A cam on the end of a valve's indicator rod has to press one microswitch at each end of a 20 mm stroke, and neither in between. The rod's end face is the datum: 5.2 mm in diameter, widening to the rod's 5.96 mm over the first 1 mm, with an M3 thread 5 mm deep. Each switch has a 4.8 mm roller whose axis rests 6.0 mm from the rod's axis and must be pushed out to 8.4 mm. The roller's lever is hinged 12.8 mm from the rod's axis and, with the roller pushed out, 15.8 mm back along the stroke, on the side from which the cam comes. At the ends of the stroke the roller axes lie 2.6 mm below and 2.8 mm above the datum, measured with the cam at that end. Each switch must trip within the last 0.3 mm, with its roller ending 0.4 mm past the switching point. The cam passes through an 18 mm wide gap in a bracket. Forces are a few newtons, in dry air below 80 °C. The yearly batch is 400.

The switching point must fall late in the stroke, so the flanks are steep: 25° from the flat of the disc. The flank alone would move a roller 2.1 mm outward for each millimetre of stroke, but the lever also swings the roller away ahead of the cam, which leaves 1.3 mm near the end. The roller's last 0.4 mm takes 0.187 mm for the flank and 0.117 mm for the swing, together 0.30 mm of stroke. That is all that is allowed, so no switch may be set deeper.

The disc is 16 mm across, which leaves 1 mm each side in the bracket's gap. The flanks fall to 8 mm at both ends. A roller's contact runs from 5.0 to 7.4 mm from the axis, so it stays on the flank throughout. With a 0.5 mm land between the flanks, the cam is 4.2 mm high and serves both switches.

It is round, so its angle on the rod doesn't matter, and it can be turned in one piece from 6061-T6. A socket 6.1 mm across and 2 mm deep centres it on the rod, and an M3 screw through a 3.4 mm hole holds it.

The model, in build123d:

```python
"""Cam. It is screwed down on the end of the indicator rod.

Its lower end is z = 0, and the rod's end face, the datum, is at z = 2.
"""

from math import radians, tan
from build123d import *

CLEAR = {3: 3.4, 4: 4.5, 6: 6.6}
FLOAT = 0.1  # the socket's bore over the rod's nominal diameter
ROD_D = 6
CAM_D = 16
CAM_HUB = 8
CAM_LAND = 0.5
CAM_SLOPE = 25
CAM_SOCKET = 2
CAM_RAMP = (CAM_D - CAM_HUB) / 2 * tan(radians(CAM_SLOPE))
CAM_H = CAM_LAND + 2 * CAM_RAMP


def half_section(points):
    """The face to revolve about z, from pairs of diameter and height."""
    with BuildSketch(Plane.XZ) as section:
        Polygon(*[(d / 2, z) for d, z in points], align=None)
    return section.sketch


CAM = [(CAM_HUB, 0), (CAM_D, CAM_RAMP), (CAM_D, CAM_H - CAM_RAMP), (CAM_HUB, CAM_H)]

with BuildPart() as cam:
    revolve(half_section([(0, CAM_H), (0, 0)] + CAM))
    with Locations(Rot(X=180)):
        CounterBoreHole(CLEAR[3] / 2, (ROD_D + FLOAT) / 2, CAM_SOCKET)

result = cam.part
```
